One part must carry a belt idler, a rubber buffer and a housing at the press end of a sheet take-off machine. It stands on the rear side rail, 40 mm wide, whose T-slot for M6 runs at y 20. The datum is the rail's upper inner edge below the idler: x toward the press, y outward, z up.

- Idler axle: 15 mm shank with an M12 end, at z 64. Its flange bears at y 0. An M6 screw along x, at y 8, must draw it 8 mm either way. The belt runs 20 mm inboard and pulls 300 N plus pretension.
- Buffer: M6 stud at x -45, y 8, z 41. Stopping the carriage puts 7 J into it over 12 mm, so 2 x 7 / 0.012 = 1.17 kN.
- Housing: its top rests at z 118.5, with an M5 screw at x 10, y 7.5.

Free length is x -66, where the conveyor bed's edge on the rail ends, to 63; the rail itself ends at x 60. Indoor use; 200 a year.

Three jobs meet on 126 mm of rail, so I make one solid piece: an upright on a base, milled from 6061 on two sides and black anodised.

The upright is 85 mm long and 16 mm thick. That thickness leaves 5 mm of metal on each side of the buffer's M6 thread. Its slot is 15.2 mm high and 31.2 mm long, so the 15 mm shank slides the 16 mm asked with 0.2 mm of play in height. A 6.6 mm hole from the press end lets the tension screw reach the axle. The top, at 118.5 mm, is tapped M5 for the housing.

The base is 124 x 38 x 10 mm. Its two M6 screws stand beyond the upright's ends, because at y 20 their 10 mm heads would otherwise run into it. The wide spacing also helps when the buffer is struck. 1.17 kN at 41 mm tips the part with 48 N·m, and the screw nearer the carriage, 115 mm from the far end, holds that with about 420 N.

The model, in build123d:

```python
"""Rear pedestal. The origin lies under the idler's axis, on the side rail's upper inner edge."""

import math
from build123d import *

CLEAR = {3: 3.4, 4: 4.5, 5: 5.5, 6: 6.6, 8: 9, 10: 11}
PITCH = {3: 0.5, 4: 0.7, 5: 0.8, 6: 1, 8: 1.25, 10: 1.5, 12: 1.75}
TAP_ROOM = 3  # pitches that a blind hole is drilled deeper than its thread
GRID = 40
FRAME_D = 1320
DECK_Z = 850
FACE_Y = FRAME_D / 2
INNER_Y = FACE_Y - GRID
RAIL_Z = DECK_Z + 2 * GRID
SKIN_T = 1.5
HOUSING_H = 200
HOUSING_OUT = 20
HOUSING_IN = 85
TOP_Z = DECK_Z + HOUSING_H
TOP_SCREW_X, TOP_SCREW_Y = 760, FACE_Y + (HOUSING_OUT - HOUSING_IN) / 2
PULLEY_X = 750
SHAFT_Z = 994
AXLE_SHANK = 15
STOP_X = 705
BUFFER_Z = 971
PEDESTAL_T, PEDESTAL_TO, PEDESTAL_BASE, PEDESTAL_BASE_T, PEDESTAL_SCREWS, IDLER_SLIDE = 16, 790, (686, 810), 10, (695, 800), 16
BUFFER_TAP = 13
TOP_SCREW_TAP = 11
X, Y, Z = Vector(1, 0, 0), Vector(0, 1, 0), Vector(0, 0, 1)
STANDING = (Align.CENTER, Align.CENTER, Align.MIN)


def facing(point, z_dir=Z, x_dir=None):
    """A place at point, with the piece's z along z_dir and its x along x_dir."""
    z_dir = Vector(z_dir)
    if x_dir is None:
        x_dir = Y if abs(z_dir.X) > 0.9 else X
    return Location(Plane(origin=point, x_dir=x_dir, z_dir=z_dir))


def drill(points, way, d, depth):
    """Holes in the piece being built, from points along way."""
    with Locations(*[facing(p, way) for p in points]):
        Cylinder(d / 2, depth, align=STANDING, mode=Mode.SUBTRACT)


def tap(points, way, d, depth, point=118):
    """Blind threads; the tap drill runs on below them, and ends in its point."""
    core, deep = round(d - PITCH[d], 1), depth + TAP_ROOM * PITCH[d]
    with Locations(*[facing(p, way) for p in points]):
        add(turned((0, 0), (d, 0), (d, depth), (core, depth), (core, deep), (0, deep + core / 2 / math.tan(math.radians(point / 2)))), mode=Mode.SUBTRACT)


def pierce(points, d):
    """Holes along z, right through the piece being built."""
    with Locations(*points):
        Hole(d / 2)


def turned(*outline):
    """A solid of revolution about z, from (diameter, z) corners."""
    with BuildPart() as part:
        with BuildSketch(Plane.XZ):
            with BuildLine():
                Polyline(*[(d / 2, z) for d, z in outline], close=True)
            make_face()
        revolve(axis=Axis.Z)
    return part.part


high, axis = TOP_Z - SKIN_T - RAIL_Z, SHAFT_Z - RAIL_Z
with BuildPart() as pedestal:
    with BuildSketch():
        with Locations((PEDESTAL_BASE[0] - PULLEY_X, 0)):
            Rectangle(PEDESTAL_BASE[1] - PEDESTAL_BASE[0], GRID - 2, align=Align.MIN)
    extrude(amount=PEDESTAL_BASE_T)
    with BuildSketch(Plane.XZ):
        with Locations((STOP_X - PULLEY_X, 0)):
            Rectangle(PEDESTAL_TO - STOP_X, high, align=Align.MIN)
        with Locations((0, axis)):
            SlotCenterToCenter(IDLER_SLIDE, AXLE_SHANK + 0.2, mode=Mode.SUBTRACT)
    extrude(amount=-PEDESTAL_T)
    pierce([(x - PULLEY_X, GRID / 2) for x in PEDESTAL_SCREWS], CLEAR[6])
    drill([(PEDESTAL_TO - PULLEY_X, PEDESTAL_T / 2, axis)], -X, CLEAR[6], PEDESTAL_TO - PULLEY_X)  # tension screw
    tap([(STOP_X - PULLEY_X, PEDESTAL_T / 2, BUFFER_Z - RAIL_Z)], X, 6, BUFFER_TAP, 140)  # buffer
    tap([(TOP_SCREW_X - PULLEY_X, TOP_SCREW_Y - INNER_Y, high)], -Z, 5, TOP_SCREW_TAP)  # housing

result = pedestal.part
```
